Along the top front edge of a field robot, a trim covers the upper border of the painted skin and wraps round the left corner as seen from in front, where the skin has an open notch 22 mm high. From the robot's centre line, where it meets its opposite number with a 1 mm seam, the skin's outer corner is 784.5 mm away; M4 threads lie behind the skin at 12, 275, 545 and 747 mm, 10 mm below the top edge, and round the corner the first one is 296.5 mm back. It carries no load but hands and branches, stands in sun and rain, and 20 are needed a year.

An L of 1.5 mm sheet is stiff enough once it lies against the skin, and one bend makes the corner. I use 5052 aluminium, which bends at a 1.5 mm inside radius and does not rust where the paint is scratched.

The strip is 37 mm high. That covers the 22 mm notch with 15 mm to spare below, and leaves room for the screws 10 mm from the top. Round the corner it runs 52.5 mm back along the side. With no thread within that length, the bend itself holds this short leg, and the last screw is close by, 37.5 mm from the corner.

Four 4.5 mm holes take the screws that also hold the skin. Blank and holes are laser-cut. The strip is too long for the tumbler, so its edges are brushed to a 0.3 mm break before the black powder coat.

The part in CadQuery (millimetres):

```python
"""Left strip, as seen from in front.

x is zero at the robot's centre line, and the strip lies on the minus side; y runs to the rear from the front of the rails; z runs up from the ground, with the top edge at 817.
"""

import cadquery as cq

HALF = 783  # half the frame's width
TOP = 817  # top of the roof rails
RAIL = 20
TOP_Z = TOP - RAIL / 2
SKIN_T = 1.5
SKIN_R = 1.5
SEAM = 1
SKIN_X = (12, 275, 545)
STRIP_H, STRIP_BACK, STRIP_X = 37, 51, (*SKIN_X, 747)
EDGE_BREAK = 0.3  # on the cut edges of pieces that are too large for the tumbler
CLEAR = {2.5: 2.9, 3: 3.4, 4: 4.5, 5: 5.5, 6: 6.6}

inner = (-HALF - SKIN_T, -SKIN_T)
outer = (-HALF - 2 * SKIN_T, -2 * SKIN_T)
middle = TOP - STRIP_H / 2

# the bent sheet
sheet = (
    cq.Workplane("XY", origin=(0, 0, TOP - STRIP_H))
    .polyline([
        (inner[0], STRIP_BACK),
        inner,
        (-SEAM / 2, inner[1]),
        (-SEAM / 2, outer[1]),
        outer,
        (outer[0], STRIP_BACK),
    ])
    .close()
    .extrude(STRIP_H)
    .edges(cq.selectors.NearestToPointSelector((*inner, middle)))
    .fillet(SKIN_R)
    .edges(cq.selectors.NearestToPointSelector((*outer, middle)))
    .fillet(SKIN_R + SKIN_T)
)

# the cut edges, but not those across the sheet's thickness
sheet = (
    sheet.faces("<Z or >Z or >X or >Y")
    .edges()
    .filter(lambda edge: abs(edge.Length() - SKIN_T) > 0.01)
    .chamfer(EDGE_BREAK)
)

# clearance holes for the M4 screws
holes = (
    cq.Workplane("XZ", origin=(0, 0, TOP_Z))
    .pushPoints([(-x, 0) for x in STRIP_X])
    .circle(CLEAR[4] / 2)
    .extrude(3 * SKIN_T)
)

result = sheet.cut(holes)
```
